Each control surface of a survey aircraft has its own servo, which comes out through the underside of wing or tail. This part closes the opening and carries the servo. Datum: the opening's centre, on the cover's inner face.

- Opening: 61.6 x 71.6 mm. M3 threads in the frame behind it, on 48 x 62 mm.
- The servo lies on its side, held by wooden blocks glued to the cover. Its shaft crosses the short side's direction at x 10, 10.1 mm above the face.
- Its arm, 2 mm thick, 7 mm wide and 25 mm long, turns in the plane y 18.6 and reaches out through the cover. It swings about 38° each way.
- At stall the arm pulls with 80 N along the short side, through a ball at y 23.6.
- Removed often, in the field. Four per aircraft, 400 a year.

It's a flat lid, so I cut it from 1.5 mm ABS sheet. The sheet bends enough to be screwed down on its frame again and again without splitting.

The outline is 60 x 70 mm with 2 mm corners, 0.8 mm clear of the opening all round. Four 3.2 mm holes take the M3 screws. At stall each carries 80 / 4 = 20 N in shear, and the pull's offset adds a twist of 80 x 23.6 = 1890 N mm, or 12 N on each screw at 39.2 mm from the middle. Together that makes about 30 N on each of the two screws nearest the arm.

The arm passes through a slot of 32 x 4.5 mm, centred at x 10, y 18.6. Its width leaves 1.25 mm on each side of the arm. Its length follows from the swing: at the outer face, 11.6 mm from the shaft, the arm's edge moves 11.6 x tan 38° + 3.5 / cos 38° = 13.5 mm from the middle, and the slot reaches 16 mm.

The blocks are glued on, so no other holes are needed.

The model, in OpenSCAD:

```openscad
// Servo cover.

$fn = 96;

arm_top = 16.6;
servo_axis = 10;
servo_ears_y = 3;  // on its cover
cover = [60, 70];
cover_t = 1.5;
cover_screws = [48, 62];

module grid(size) {
    for (i = [1, -1], j = [1, -1])
        translate([i * size[0] / 2, j * size[1] / 2])
            children();
}

// A flat piece, half its thickness each side of z = 0.
module plate(thickness) {
    translate([0, 0, -thickness / 2])
        linear_extrude(height = thickness)
            children();
}

module slot(length, width) {
    hull()
        for (i = [1, -1])
            translate([i * (length - width) / 2, 0])
                circle(d = width);
}

module cover_blank() {
    difference() {
        offset(r = 2)
            offset(delta = -2)
                square(cover, center = true);
        grid(cover_screws)
            circle(r = 1.6);
    }
}

plate(cover_t)
    difference() {
        cover_blank();
        translate([servo_axis, servo_ears_y + arm_top - 1])
            slot(32, 4.5);
    }
```
